On a manipulator that carries a heavy test head, the fork hangs on a hinge at the top of two posts. You are designing the upper piece of a post; left and right should be the same, 40 a year.

It sits on a thrust bearing, 47 mm across, which is the datum. A hardened 30 mm pin comes up through the bearing and must be held fast in the piece. Exactly above the pin's axis, 156 mm up, lies a second 30 mm pin, horizontal and across the arm, also held fast. Each pin has a flat seat for a set screw's tip, 2 mm deep and facing the rear: 28 mm up in the upright pin, and right above that pin's axis in the upper one. A hinge lug bears on the piece's side, 25 mm from the upright pin's axis; it may be on either side. The fork's carrier plate hangs 31 mm in front of that axis and tilts by up to a degree about the upper pin.

Each post takes 3 kN forward and 2 kN down at the upper pin.

The lugs ask for flat sides 25 mm from the axis, so I start from 50 mm square aluminium bar. It also covers the whole 47 mm thrust bearing, and leaves 6 mm to the carrier plate. The top is rounded to 25 mm radius about the upper pin, so the tilting plate keeps its distance there. At the piece's lower end a degree of tilt takes 2.7 mm of the 6 and leaves 3.3 mm.

The lower pin needs a deep socket. I make it 68 mm: the 3 kN acts 122 mm above the socket's middle, and 6 × 3,000 × 122 / (30 × 68²) + 3,000 / (30 × 68) gives about 17 MPa of pressure at its inner end. At the socket's inner end the body bends with only 14 MPa.

Both bores are 30 mm with a small lead-in. M8 set screws from the rear face hold the pins, one 28 mm up and one at the upper pin's height. The upper bore goes right through, so the same piece serves left and right. It has the 0.5 mm lead-in at both ends, as the pin comes in from the lug's side; with a lead-in at one end only, one of the two posts would have to take its pin over a sharp edge.

The bar is sawn, then the lower end is milled flat in one clamping with the socket, so that it sits square on the bearing. Eye and round end are milled next, and the threads follow in a jig.

The part in CadQuery (millimetres):

```python
"""Post head."""

import cadquery as cq

LEAD_IN = 0.5
LINK_H = 182
LINK_Z = 923
PIN_D = 30
THRUST_BEARING = (47, 5.75)
LINK_TOP = LINK_Z + LINK_H
POST_W = 50
HINGE_Z = 1267
HEAD_SOCKET = 68
SET_SCREW_AT = 28
POST_HEAD_Z = LINK_TOP + THRUST_BEARING[1]


def seat(place, d, depth=None):
    """A bore that takes a pin or a bearing, with its lead-in."""
    return place.cskHole(d, d + 2 * LEAD_IN, 90, depth)


rise = HINGE_Z - POST_HEAD_Z
head = (
    cq.Workplane("XZ")
    .moveTo(-POST_W / 2, 0)
    .lineTo(POST_W / 2, 0)
    .lineTo(POST_W / 2, rise)
    .threePointArc((0, rise + POST_W / 2), (-POST_W / 2, rise))
    .close()
    .extrude(POST_W / 2, both=True)
)
for side in ("<Y", ">Y"):
    head = seat(head.faces(side).workplane(origin=(0, 0, rise)), PIN_D)  # the pin comes in from the lug's side, left or right
head = seat(head.faces("<Z").workplane(origin=(0, 0, 0)), PIN_D, HEAD_SOCKET)
head = (
    head.faces("<X")
    .workplane(origin=(0, 0, 0))
    .pushPoints([(0, z) for z in (SET_SCREW_AT, rise)])
    .hole(8, POST_W / 2 - PIN_D / 2 + 1)
)

result = head
```
